In a sliding carriage, two ball bushings share one 32 mm bore on a 20 mm rod. Each is 42 mm long, and they must stay at 78 mm pitch so that they can resist tilting. The part fills the gap between them, must never touch the moving rod, and goes in by hand after the first bushing. If a bushing drags, the carriage's drive can press on the part with 157 N at most. 600 are needed a year.

The gap is 78 - 42 = 36 mm. A plain sleeve of 35.8 mm fills it and leaves 0.2 mm, so the bushings are located but not squeezed when the last one is secured.

The outside is 31.8 mm, a loose fit that slides into the 32 mm bore without tools. The bore is 26 mm, which leaves 3 mm all round the rod, so the sleeve cannot touch it even when it lies on one side. The wall between is 2.9 mm.

Load hardly matters: 157 N on the 224 mm² of an end face is 0.7 MPa. Aluminium 6061 is therefore enough and adds little to a moving carriage. The sleeve is turned from tube and faced to length, with small chamfers outside to help it into the bore. It needs no coating, since nothing runs on it.

The part in CadQuery (millimetres):

```python
"""Bushing sleeve."""

import cadquery as cq

BUSH_D, BUSH_L, BUSH_PITCH = 32, 42, 78  # two ball bushings LM20UU on each rod, with a sleeve between them


def revolved(profile):
    """Turns (radius, z) points about z."""
    return cq.Workplane("XZ").polyline(profile).close().revolve(360, (0, 0, 0), (0, 1, 0))


def sleeve_profile(bore, outside, length, edge=0.4):
    a, b = bore / 2, outside / 2
    return [(a, 0), (b - edge, 0), (b, edge), (b, length - edge), (b - edge, length), (a, length)]


BUSH_SLEEVE = sleeve_profile(26, BUSH_D - 0.2, BUSH_PITCH - BUSH_L - 0.2)

result = revolved(BUSH_SLEEVE)
```
